Hydraulic cylinders and a steering tie rod on a site machine end in spherical eyes. Each eye turns on a pin that stands out from one side of a steel lug.

Datum: the lug's face.

- Lug: 20 mm thick, with a 24.3 mm hole.
- Eye: bore 20 mm, width 20 mm, outside 47 mm.
- The cylinder's barrel is 50 mm across, lies on the eye's centre line and must clear the lug's face.
- An M8 screw with a 24 mm washer keeps the eye on. It must not clamp the eye.
- Worst force: 22 kN across the pin at the eye's middle (40 mm bore at a 17.5 MPa valve setting).
- The pin stays in the lug for the machine's life; the eye comes off with a spanner.
- Grit, water and grease; 1,600 a year.

A pin held at one end lives or dies by its lever, so the eye should sit as close to the lug as the barrel allows. The barrel's radius is 25 mm. An 18 mm collar puts the eye's middle 28 mm out and leaves 3 mm of clearance.

The pin bends where it leaves the collar: 22 kN × 10 mm over 765 mm³, with the screw's drilled hole already taken off, gives 287 MPa. S355 bar yields at about 345 MPa, so it holds with a modest margin, and it welds well.

The collar is 34 mm across to spread the larger moment at the lug into a weld around it. A 24 mm spigot, 19 mm long, centres the stud in the hole and ends 1 mm below the far face, where a second weld fits.

The pin measures 19.92 mm and is 0.5 mm longer than the eye is wide, so the washer stops on steel and the eye stays free. Everything is round, so it is turned from bar, with the M8 thread in its end.

CAD program (CadQuery, mm):

```python
"""Eye stud."""

import cadquery as cq

STUD_LUG_T = 20
STUD_COLLAR = 18
EYE_W = 20
EYE_D = 20
STUD_SPIGOT = 24


def tapped_end(d, z, way, depth):
    """The corners of a blind thread in a shaft's end at z, from its mouth inward: the thread, the drilled hole under it, and the drill's point."""
    core = {6: 5, 8: 6.8, 12: 10.2}[d] / 2
    return [
        (d / 2 + 0.5, z),
        (d / 2, z - way * 0.5),
        (d / 2, z - way * depth),
        (core, z - way * depth),
        (core, z - way * (depth + 6)),
        (0, z - way * (depth + 6 + 0.6 * core)),
    ]


top, r = STUD_COLLAR + EYE_W + 0.5, EYE_D / 2 - 0.04

# The half section (r, z), with its 1 mm chamfers
profile = [
    (0, 1 - STUD_LUG_T),
    (STUD_SPIGOT / 2 - 1, 1 - STUD_LUG_T),
    (STUD_SPIGOT / 2, 2 - STUD_LUG_T),
    (STUD_SPIGOT / 2, 0),
    (17, 0),
    (17, STUD_COLLAR - 1),
    (16, STUD_COLLAR),
    (r, STUD_COLLAR),
    (r, top - 1),
    (r - 1, top),
    *tapped_end(8, top, 1, 17),
]

result = cq.Workplane("XZ").polyline(profile).close().revolve(360, (0, 0, 0), (0, 1, 0))
```
